The reading side of a servo motor's optical encoder needs a base that can be turned 5 degrees either way about the shaft and then locked. It stands on a flat face, the datum, round a register 31.97 mm across and 1.5 mm high; two M3 threads lie there at radius 22.5 mm, at 135 and 315 degrees. A 16.5 mm hub turns through its middle. A detector board 0.8 mm thick, covering x 10.6 to 22.5 mm and 18 mm wide, sits on two 2 mm dowels at x 13, y ±6.2. Its chip, 0.9 mm high, must end 6.7 mm above the datum, since the disc runs 0.5 mm beyond. A ring of 35 mm bore and 37.6 mm outside stands round the disc and bridges the board, held by M2 screws at x 0, y ±19.8. The cover leaves 26.8 mm of radius by the two M3 threads; its own screw bosses, 6.2 mm across, stand on the flat face at 45 and 225 degrees, also at radius 22.5 mm. It gets as hot as 95 °C. Yearly need: 20,000.

Height decides this part: 6.7 less 0.9 for the chip and 0.8 for the board puts the board's seat 5.0 mm above the datum. That height, the recess for the register and the dowel holes need accuracy; the rest can stay as cast. So it is die-cast in A380, its underside turned, and the holes drilled in a jig centred on the recess, those for the dowels then reamed.

The 32 mm recess turns on the register with 0.03 mm of play and is 2 mm deep, so the base rests on the flat face and not on the register's top. Two ears, 2.5 mm thick, have curved slots 3.2 mm wide that give the 5 degrees each way. The middle hole narrows to 18.5 mm and leaves 1 mm round the hub.

The dowel holes are 1.98 mm H7 for a press fit of 0.012 to 0.028 mm on m6 dowels, which keeps the dowels from creeping up toward the disc. A raised land 0.8 mm high centres the ring, with a pocket in it for the board. Two small bosses take the M2 threads.

The part in OpenSCAD (millimetres):

```openscad
// Encoder base. z runs along the shaft; the flat face on which the base stands lies at z = 94.5, and the board's side is up.

$fn = 192;
eps = 0.01;

FLANGE = 60;
DRAFT = 1;
CORE_DRAFT = 2.5;
STOCK = 0.5;
PLATFORM_Z = 94.5;
REGISTER_D = 32;
REGISTER_H = 1.5;
BACK_R = 22.5;
BASE_ANGLES = [135, 315];
BASE_D = 37.6;
BASE_T = 5;
BASE_HOLE = 19.2;
BASE_Z1 = PLATFORM_Z + BASE_T;
// its slots set the commutation
BASE_EAR_T = 2.5;
BASE_EAR_W = 7;
BASE_SLOT = 3.2;
BASE_SWING = 5;
POST_R = 19.8;
POST_D = 4.8;
POST_SCREW = 2;
DUST_WALL = 1.3;
// the detector board
SENSOR_X0 = 10.6;
SENSOR_X1 = 22.5;
SENSOR_W = 18;
SENSOR_T = 0.8;
SENSOR_PLAY = 0.2;
BOARD_R = 1;
DOWEL_X = 13;
DOWEL_Y = 6.2;
DOWEL_SEAT = 1.98;  // their press fit in the base, which keeps them off the disc
CHIP_Z = BASE_Z1 + SENSOR_T;

function slope(height, angle) = height * tan(angle);

POST_POINTS = [[0, POST_R], [0, -POST_R]];
DOWEL_POINTS = [for (side = [1, -1]) [DOWEL_X, side * DOWEL_Y]];

DUST_ID = BASE_D - 2 * DUST_WALL;
under = PLATFORM_Z - STOCK;
recess = PLATFORM_Z + REGISTER_H + STOCK;

module sensor_pocket() {
    x0 = SENSOR_X0 - SENSOR_PLAY;
    y1 = SENSOR_W / 2 + SENSOR_PLAY;
    hull()
        for (x = [x0 + BOARD_R, x0 + SENSOR_X1 - BOARD_R], side = [1, -1])
            translate([x, side * (y1 - BOARD_R), BASE_Z1 - eps])
                cylinder(h = SENSOR_T + 2 * eps,
                         r1 = BOARD_R - slope(eps, 2 * CORE_DRAFT),
                         r2 = BOARD_R + slope(SENSOR_T + eps, 2 * CORE_DRAFT));
}

// The round plate with its two post lobes, drafted toward the board.
module plate() {
    h = BASE_Z1 - under;
    inset = slope(h, 2 * DRAFT);
    plate_r = BASE_D / 2;
    lobe_r = POST_D / 2 + 0.2;

    // the corner where a lobe meets the round plate
    corner_y = (pow(plate_r, 2) + pow(POST_R, 2) - pow(lobe_r, 2)) / (2 * POST_R);
    corner_x = sqrt(pow(plate_r, 2) - pow(corner_y, 2));

    translate([0, 0, under]) {
        cylinder(h = h, r1 = plate_r, r2 = plate_r - inset);
        for (p = POST_POINTS)
            translate(p)
                cylinder(h = h, r1 = lobe_r, r2 = lobe_r - inset);

        // necks, whose inner corners grow rounder toward the top
        for (turn = [0, 180])
            rotate([0, 0, turn])
                difference() {
                    linear_extrude(height = h)
                        polygon([[0, 0], [corner_x, corner_y], [0, POST_R], [-corner_x, corner_y]]);
                    for (side = [1, -1])
                        translate([side * corner_x, corner_y, 0])
                            cylinder(h = h + eps, r1 = 0, r2 = slope(h + eps, 2 * DRAFT));
                }
    }
}

module ear() {
    h = PLATFORM_Z + BASE_EAR_T - under;
    r = BASE_EAR_W / 2;
    hull()
        for (x = [BASE_D - BACK_R, BACK_R], side = [1, -1])
            translate([x, side * slope(BACK_R, BASE_SWING), under])
                cylinder(h = h, r1 = r, r2 = r - slope(h, CORE_DRAFT));
}

// An arc slot that widens toward the underside.
module slot() {
    h = PLATFORM_Z + BASE_EAR_T - under;
    r1 = BASE_SLOT / 2 + slope(h, 2 * CORE_DRAFT);
    r2 = BASE_SLOT / 2 - slope(eps, 2 * CORE_DRAFT);
    translate([0, 0, under]) {
        rotate([0, 0, -BASE_SWING])
            rotate_extrude(angle = 2 * BASE_SWING)
                polygon([[BACK_R - r1, 0], [BACK_R + r1, 0],
                         [BACK_R + r2, h + eps], [BACK_R - r2, h + eps]]);
        for (a = [-BASE_SWING, BASE_SWING])
            rotate([0, 0, a])
                translate([BACK_R, 0, 0])
                    cylinder(h = h + eps, r1 = r1, r2 = r2);
    }
}

// a land that centres the dust ring, with a pocket for the detector board
module land() {
    difference() {
        translate([0, 0, BASE_Z1 - eps])
            cylinder(h = SENSOR_T + eps, r1 = DUST_ID / 2 - 0.1, r2 = DUST_ID / 2 - 0.2);
        sensor_pocket();
    }
}

difference() {
    union() {
        plate();
        for (angle = BASE_ANGLES)
            rotate([0, 0, angle])
                ear();
        land();
    }

    for (angle = BASE_ANGLES)
        rotate([0, 0, angle])
            slot();

    // drafted bore
    translate([0, 0, recess - eps])
        cylinder(h = CHIP_Z - recess + 2 * eps,
                 r1 = BASE_HOLE / 2 + slope(eps, 5),
                 r2 = BASE_HOLE / 2 - slope(CHIP_Z - recess + eps, 5));

    // standing face and register
    rotate_extrude()
        polygon([[0, PLATFORM_Z - 1], [FLANGE, PLATFORM_Z - 1], [FLANGE, PLATFORM_Z],
                 [REGISTER_D / 2 + STOCK, PLATFORM_Z], [REGISTER_D / 2, PLATFORM_Z + STOCK],
                 [REGISTER_D / 2, recess], [0, recess]]);

    for (p = POST_POINTS)
        translate([p[0], p[1], PLATFORM_Z - eps])
            cylinder(h = BASE_T + 2 * eps, r = POST_SCREW / 2);

    for (p = DOWEL_POINTS)
        translate([p[0], p[1], recess - eps])
            cylinder(h = BASE_T + eps, r = DOWEL_SEAT / 2);
}
```
